Heights are from the lowest point of the tank's bottom head; radii are from the tank's axis.

- Job: carry an upright air tank from its dished bottom head down to four legs.
- Head: outside face is a sphere of 690.8 mm radius, 5 mm thick.
- Legs: 76.2 mm square tubes centred at 292 mm radius, 90° apart. Their seats lie 30 mm below the datum, and their outer parts rise beside the skirt and are joined to it.
- A 26.7 mm drain pipe runs out underneath at the rear, its axis 47.3 mm below the datum.
- Anchor lugs and a pipe guide are welded to the outside.
- Load: 11.6 kN with the tank full of water, shared by the legs.
- Damp floor.
- 400 a year.

Legs welded straight to a 5 mm head would load it at four spots, so a closed ring spreads the weight. It is a strip of 10 mm P355 plate, cut by laser, rolled to 280 mm outside radius and butt welded at one seam with a 1 mm gap.

At that radius the ring crosses the leg tubes and still leaves part of each tube outside it for welding.

The height is 84.8 mm. The top inner edge then touches the head at 270 mm radius, and the head curves away from the outer edge by about 4 mm, which gives the weld a groove. The lower edge clears the drain pipe by 4 mm, so the ring needs no cut-out.

Between legs it acts as a beam: 2,900 N × 432 mm / 12 over a section modulus of 11,985 mm³ is about 9 MPa.

The model, in CadQuery:

```python
"""Skirt. Z = 0 is its lower edge, 29.9 mm below the brief's datum; SHELL_Z and SKIRT_Z are heights over the floor."""

from math import acos, asin, cos, degrees, radians, sin, sqrt
import cadquery as cq

BORE = 762
R_IN = BORE / 2
SHELL_Z = 392
SEAM_GAP = 1  # root gap of the ring's seam, which its butt weld closes; drawn at +Y, but fitted 20° clockwise of the tank's rear, seen from above, clear of guide, legs and lugs
HEAD_T = 5
CROWN_R, KNUCKLE_R, STRAIGHT = 0.9 * BORE, 0.17 * BORE, 35
CROWN_ARC = degrees(asin((R_IN - KNUCKLE_R) / (CROWN_R - KNUCKLE_R)))
DISH = CROWN_R - (CROWN_R - KNUCKLE_R) * cos(radians(CROWN_ARC))
LIP_PLAY = 0.5
JOGGLE_R = 10
JOGGLE_ARC = degrees(acos(1 - (HEAD_T + LIP_PLAY) / (2 * JOGGLE_R + HEAD_T)))
WELD_GROOVE = (2 * JOGGLE_R + HEAD_T) * sin(radians(JOGGLE_ARC)) - sqrt(JOGGLE_R ** 2 - (JOGGLE_R - LIP_PLAY) ** 2)
HEAD_H = DISH + STRAIGHT + WELD_GROOVE  # from the inside of the crown to the shell's edge
SKIRT_R, SKIRT_Z = 280, 120
SKIRT_T = 10
SKIRT_TOP = SHELL_Z - HEAD_H + CROWN_R - sqrt((CROWN_R + HEAD_T) ** 2 - (SKIRT_R - SKIRT_T) ** 2)
SKIRT_H = SKIRT_TOP - SKIRT_Z
r = SKIRT_R
t = SKIRT_T
height = SKIRT_H

seam = cq.Workplane("XY").center(0, r).rect(SEAM_GAP, 4 * t).extrude(height)
ring = cq.Workplane("XY").circle(r).circle(r - t).extrude(height).cut(seam)

result = ring
```
